One shaft opens and closes all three poles of a breaker. Measure from its middle. It swings 52° in four bushes of 32 mm bore, centred at ±53 and ±173.

It carries eight arms, all at fixed angles to each other: pairs of 4 mm plates whose inner faces stand 13 to each side of 0 and ±210, and two 12 mm arms at 92 to 104 and −104 to −92. The arm at +98 drives. The arm at −98 latches the shaft shut and, on opening, stops all three poles on an oil damper: up to 40 J in 8 mm, 50 mm from the axis, with the contacts already 7 mm apart. Each pole resists with up to 29 N m and pulls sideways with up to 1,130 N. No pole may lag by more than 0.5°.

The arms and everything between them are already in the case when the shaft goes in, endways, through a 42 mm hole in a side wall. It must stay within ±270. Dry indoor air, 10,000 operations, 1,200 shafts a year.

Since the shaft is pushed through eight arms from one end, it can have no steps, and welding the arms on is out. I cut a serration along its whole length: 26 teeth of module 1, 27.95 mm over the tips. The arms are broached to match, so each one finds its angle anywhere on the bar. Sleeves slid between them fill the 32 mm bushes, with 2 mm of wall.

In closing, the worst torque is that of two poles, 58 N m. On the 23.5 mm root that is 23 MPa. The far pole lags by (58 x 98 + 29 x 210) N m·mm over the root's stiffness, about 0.3°.

The damper's stop is harder. 40 J in 8 mm is 5 kN on average, and 50 mm from the axis that makes 250 N m. If the shaft carried all of it, the root would see 98 MPa. The same 5 kN bends the shaft between the bushes at −173 and −53: 5 kN x 75 x 45 / 120 is 141 N m, or 110 MPa. A peak of twice the average makes 196 MPa in shear and 221 MPa in bending, together √(221² + 3 x 196²) = 405 MPa. This steel yields at about 750 MPa.

The shaft twists further then. If each pole brings a third of the torque, the far one runs on by (167 x 98 + 83 x 210) N m·mm over the root's stiffness, about 0.8°, and by 1.6° at the peak. That misses the 0.5°, though only once the contacts are 7 mm apart. To keep to it in the stop as well, the root must grow to 32 mm, and the arms, sleeves and bushes with it.

The material is tempered 42CrMo4 bar, ground and then hobbed from end to end. It is 488 long. Circlip grooves at ±235 are 26.6 across, so they cut only the tooth tips and don't weaken the core. The ends are chamfered to find the arms.

CAD program (build123d, mm):

```python
"""Main shaft."""

import math
from build123d import *

UP = (Align.CENTER, Align.CENTER, Align.MIN)


def polar(radius, angle):
    return Vector(radius, 0).rotate(Axis.Z, angle)


PLAY = 0.05  # comes off every shaft and pin that runs
MAIN_HALF = 244
MAIN_CLIP = 235
SPLINE_MODULE = 1
SPLINE_TEETH = 26
SPLINE_ANGLE = 25
SPLINE_D = 28


def lathed(*profile, bore=0, lead=0, rounds=()):
    """A round piece from its outside (radius, z), rising; lead chamfers the bore, and rounds lists (corner's number, radius)."""
    with BuildPart() as piece:
        with BuildSketch(Plane.XZ) as section:
            Polygon((bore / 2, profile[0][1]), *profile, (bore / 2, profile[-1][1]), align=None)
            if lead:
                chamfer(section.vertices().group_by(Axis.X)[0], lead)
            for k, radius in rounds:
                fillet(section.vertices().sort_by_distance(profile[k])[0], radius)
        revolve(axis=Axis.Z)
    return piece.part


def tube(outside, bore, length):
    with BuildPart() as piece:
        Cylinder(outside / 2, length, align=UP)
        Cylinder(bore / 2, length, align=UP, mode=Mode.SUBTRACT)
    return piece.part


def toothed(module, teeth, pressure, root, tip, backlash=0, first=0):
    """The section of involute teeth between two radii; first is the direction of a tooth."""
    pitch_r, pressure, step = module * teeth / 2, math.radians(pressure), 360 / teeth

    def flank(r, middle, side):
        roll = math.acos(min(pitch_r * math.cos(pressure) / r, 1))
        half = (math.pi * module / 2 - backlash) / (2 * pitch_r) + math.tan(pressure) - pressure - math.tan(roll) + roll
        return polar(r, middle + side * math.degrees(half))

    with BuildSketch() as face:
        with BuildLine():
            for middle in (first + k * step for k in range(teeth)):
                rising, falling = ([flank(r, middle, side) for r in (root, pitch_r, tip)[::-side]] for side in (-1, 1))
                ThreePointArc(*rising)
                Line(rising[-1], falling[0])
                ThreePointArc(*falling)
                Line(falling[-1], flank(root, middle + step, -1))
        make_face()
    return face.sketch


with BuildPart() as main:
    r = (SPLINE_D - PLAY) / 2
    extrude(toothed(SPLINE_MODULE, SPLINE_TEETH, SPLINE_ANGLE, SPLINE_D / 2 - 2.25 * SPLINE_MODULE, r, PLAY), amount=MAIN_HALF, both=True)
    add(lathed((r - 1.5, -MAIN_HALF), (r + 1, 2.5 - MAIN_HALF), (r + 1, MAIN_HALF - 2.5), (r - 1.5, MAIN_HALF)), mode=Mode.INTERSECT)
    with Locations((0, 0, MAIN_CLIP), (0, 0, -MAIN_CLIP - 1.6)):
        add(tube(30, 26.6, 1.6), mode=Mode.SUBTRACT)  # DIN 471 28

result = main.part
```
